Ten of these strips edge the openings of a cabinet frame, so that covers can lie behind the frame's outer face. That makes 200 a year.

- Each stands on a 40 mm wide steel rail or hangs from one, in an opening 580 mm wide.
- Covers of 1.5 to 3 mm take M5 screws 12 mm from the rail, at the middle and 250 mm to each side. The heaviest weighs about 7 kg with its fittings and hangs on two strips.
- At two places a door closes against the strip instead.
- Some covers have folded upright edges that reach behind the strip's face, with 573 mm clear between them.
- On two strips, tabs for push buttons continue from the free edge. They reach up to 268 mm from the middle.
- In the tightest place, 7 mm of rail lie behind the strip's front face.

One strip has to serve every opening, so I make all ten alike, even the two that only stop the door. They are laser-cut from 3 mm 304 sheet, tapped, welded to the rails by one long edge, and passivated with the frame.

The length is 540 mm. That reaches 270 mm from the middle, just past the outermost button tab, and stays 16.5 mm clear of the covers' folded edges at each end.

The width is 24 mm, with the threads on the middle line, 12 mm from the rail. The strip is therefore the same either way up and can't be welded in wrongly.

Three M5 threads at 250 mm spacing have 3 mm of steel each, nearly four turns. The heaviest cover puts 7 kg x 9.81 / 6 screws, about 11 N, on each, so no nuts are needed behind the sheet.

The part in OpenSCAD (millimetres):

```openscad
// Panel strip.

$fn = 96;

eps = 0.01;

size = [540, 24, 3];
strip_holes = [-250, 0, 250];
d = 5;
r = 2;

// A plate on z = 0, centred in x and y; r rounds its upright edges.
module plate(size, r) {
    linear_extrude(size[2])
        offset(r)
            square([size[0] - 2 * r, size[1] - 2 * r], center = true);
}

difference() {
    plate(size, r);
    for (x = strip_holes)
        translate([x, 0, -eps])
            cylinder(d = d, h = size[2] + 2 * eps);
}
```
